Sliced meat and fat fall from an automatic doner cutter and must be caught at its front, where staff scoop the meat out.

Datum: the front ends and top faces of two level arms that carry the pan.

- The arms are 44 mm wide, their centres 612 mm apart and their outer faces 656 mm apart.
- Levelling feet stand on the arms from 390 mm behind the datum.
- The lowest edge of a perforated chute lies 266 mm behind the datum and 69 mm above the arms. The pan must pass under it when drawn forward.
- Slices drop from 151 mm behind the datum rearward.
- Separate end plates, 1.5 mm thick, will close the left and right ends.
- It holds about 10 kg and is lifted out and washed every night, without tools.
- 120 a year.

The pan is lifted every night, so it should be light, smooth and loose. I fold the trough from one 1.52 mm sheet of 304. It simply stands on the arms.

It is 382 mm from front to rear and starts level with the arms' ends, which leaves 8 mm to the feet. The sides are 62 mm high, so the rear one passes 7 mm under the chute. That gives a volume of about 14 litres.

The rear wall is upright. The front wall leans outward by 32 mm over its height, so that a scoop can run up it. The bends have a 2 mm inner radius and can be wiped out. Left square, the top edges of both walls would be bare 1.5 mm sheet that can cut the hands that lift and wipe the pan. So both corners of each edge are rounded to a 0.5 mm radius, which leaves a flat of 0.5 mm between them. I ask the end plates' designer for the same radius along their top edges.

The sheet is 653 mm long. With an end plate welded on each end the pan is 656 mm wide, level with the arms' outer faces.

The model, in CadQuery:

```python
"""Meat pan. x runs to the right from the middle between the arms, y to the rear with the arms' front ends at -482, z up from the arms' tops."""

import math

import cadquery as cq

SKIN = 1.52
BEND_R = 2
BASE_HALF = 328
PAN_Y, PAN_H, PAN_SLOPE = (-482, -100), 62, 32
EDGE_R = 0.5  # on the walls' top edges, for the hands that lift and wipe the pan

front, rear = PAN_Y
slant = math.hypot(PAN_SLOPE, PAN_H)

# The section of the bent sheet: the outside from front to rear, then back along the inside
section = [
    (front, PAN_H),
    (front + PAN_SLOPE, 0),
    (rear, 0),
    (rear, PAN_H),
    (rear - SKIN, PAN_H),
    (rear - SKIN, SKIN),
    (front + PAN_SLOPE + SKIN * PAN_H / (slant + PAN_SLOPE), SKIN),
    (front + SKIN * PAN_H / slant, PAN_H + SKIN * PAN_SLOPE / slant),
]

meat_pan = cq.Workplane("YZ").polyline(section).close().extrude(BASE_HALF - SKIN, both=True)

# The bends, inside and outside
meat_pan = meat_pan.edges("|X").filter(lambda e: abs(e.Center().z - SKIN) < 0.01).fillet(BEND_R)
meat_pan = meat_pan.edges("|X").filter(lambda e: abs(e.Center().z) < 0.01).fillet(BEND_R + SKIN)

# two corners on each wall
meat_pan = meat_pan.edges("|X").filter(lambda e: e.Center().z > PAN_H - 0.01).fillet(EDGE_R)

result = meat_pan
```
